- Keeps the leads under a crawling robot's chassis from dropping into the moving legs.
- Datum: servo axis, y rearward, mm; heights down from the chassis' underside.
- Hangs on ten M2 screws with spacers 5 long: x ±16.75, y 43.75 and 84.25; x ±38, y 54 and 74; x ±31, y 89.5.
- Leads up to 2 thick run fore and aft above it, near x 24 to 27 and x -25 to -34.
- Two rails at x ±11 slide overhead, undersides 3.5 down.
- A moving plate at the part's own height comes forward to y 89.5, within x ±14.
- Leg screws sweep past 11.2 down.
- Carries only the leads; indoor use; every gram counts.
- Ten a year.

The part carries almost nothing, so I make it an open truss rather than a tray: 1.5 mm 6061-T6 sheet, laser-cut, with ribs 3 mm wide. Hung on the 5 mm spacers, it passes 1.5 mm under the rails and stays well above the leg screws.

A rectangular frame joins the four inner screws. Its rear rib ends at y 85.75, ahead of the moving plate. From the frame, two ribs run to each screw at x ±38 and form triangles, so the thin sheet can't swing sideways there. The leads cross these ribs and can't fall through lengthwise. Two more ribs reach back to the screws at y 89.5, outside the moving plate's path.

Each screw has a round ear 4.5 mm across with a 2.2 mm hole. Six 1.6 mm holes lie beside the posts.

The part in CadQuery (millimetres):

```python
"""Guard. A light truss under the rails; the leads run between it and the chassis.

z = 0 is its underside, 6.5 below the chassis' underside; z points up.
"""

import math
import cadquery as cq

LINK = 100  # the two rearmost screws are placed from this y
THIN = 1.5
M2_CLEAR = 2.2
EAR = 4.5  # width of an ear round an M2 screw
SERVO_W = 28.5
BRACKET_T = 5
SIDE_X = (SERVO_W + BRACKET_T) / 2
CAGE_Y, CAGE_LONG, CAGE_X, CAGE_END = 64, 20.25, 38, 10  # frame's middle; from there, the frame's screws along y, then the outer screws along x and y
FRONT_Y, BACK_Y = CAGE_Y - CAGE_LONG, CAGE_Y + CAGE_LONG
BOARD_Y = LINK
BOARD_HOLE = (31, 10.5)
GUARD_RIB, GUARD_ROOT, GUARD_EYE = 3, 4.5, 4
SIDES = (-1, 1)
INNER_POSTS = [(s * SIDE_X, y) for y in (FRONT_Y, BACK_Y) for s in SIDES]
END_POSTS = [(s * CAGE_X, CAGE_Y + t * CAGE_END) for s in SIDES for t in SIDES]  # the outer screws; the last two lie at x = 38
BOARD_HOLES = [(s * BOARD_HOLE[0], t * BOARD_HOLE[1]) for t in SIDES for s in SIDES]
BOARD_POSTS = [(x, BOARD_Y + y) for x, y in BOARD_HOLES]
COLUMNS = INNER_POSTS + END_POSTS[:2]
OPEN_POSTS = END_POSTS[2:]
GUARD_STUDS = COLUMNS + BOARD_POSTS[:2]
GUARD_POSTS = GUARD_STUDS + OPEN_POSTS


def strut(a, b, width):
    """A straight rib from a to b; its ends lie within the frame and the ears."""
    middle = ((a[0] + b[0]) / 2, (a[1] + b[1]) / 2, 0)
    angle = math.degrees(math.atan2(b[1] - a[1], b[0] - a[0]))
    return (
        cq.Workplane("XY")
        .transformed(offset=middle, rotate=(0, 0, angle))
        .rect(math.dist(a, b), width)
        .extrude(THIN)
    )


def in_back_fork(edge):
    """Whether an upright edge lies where the two ribs of a back screw part."""
    at = edge.Center()
    return abs(at.y - BACK_Y) < 1 and abs(at.x) > SIDE_X + EAR / 2


def off_ears(edge):
    """Whether an upright edge lies clear of every ear."""
    at = edge.Center()
    return min(math.dist((at.x, at.y), p) for p in GUARD_POSTS) > EAR / 2 + 0.1


guard = (
    cq.Workplane("XY", origin=(0, CAGE_Y, 0))
    .rect(2 * SIDE_X + GUARD_RIB, 2 * CAGE_LONG + GUARD_RIB)
    .rect(2 * SIDE_X - GUARD_RIB, 2 * CAGE_LONG - GUARD_RIB)
    .extrude(THIN)
)
for s in SIDES:
    for t in SIDES:
        for root in (CAGE_LONG, GUARD_ROOT):
            guard = guard.union(strut((s * SIDE_X, CAGE_Y + t * root), (s * CAGE_X, CAGE_Y + t * CAGE_END), GUARD_RIB))
    guard = guard.union(strut((s * SIDE_X, BACK_Y), (s * BOARD_HOLE[0], BOARD_Y - BOARD_HOLE[1]), GUARD_RIB))
guard = guard.union(cq.Workplane("XY").pushPoints(GUARD_POSTS).circle(EAR / 2).extrude(THIN))

guard = guard.edges("|Z").filter(lambda e: off_ears(e) and not in_back_fork(e)).fillet(0.8)
guard = guard.edges("|Z").filter(in_back_fork).fillet(1.3)

guard = (
    guard.faces(">Z")
    .workplane(origin=(0, 0, 0))
    .pushPoints(GUARD_POSTS)
    .hole(M2_CLEAR)
    .pushPoints([(x - math.copysign(GUARD_EYE, x), y) for x, y in END_POSTS] + [(s * (SIDE_X + GUARD_EYE), BACK_Y) for s in SIDES])
    .hole(1.6)
)

result = guard
```
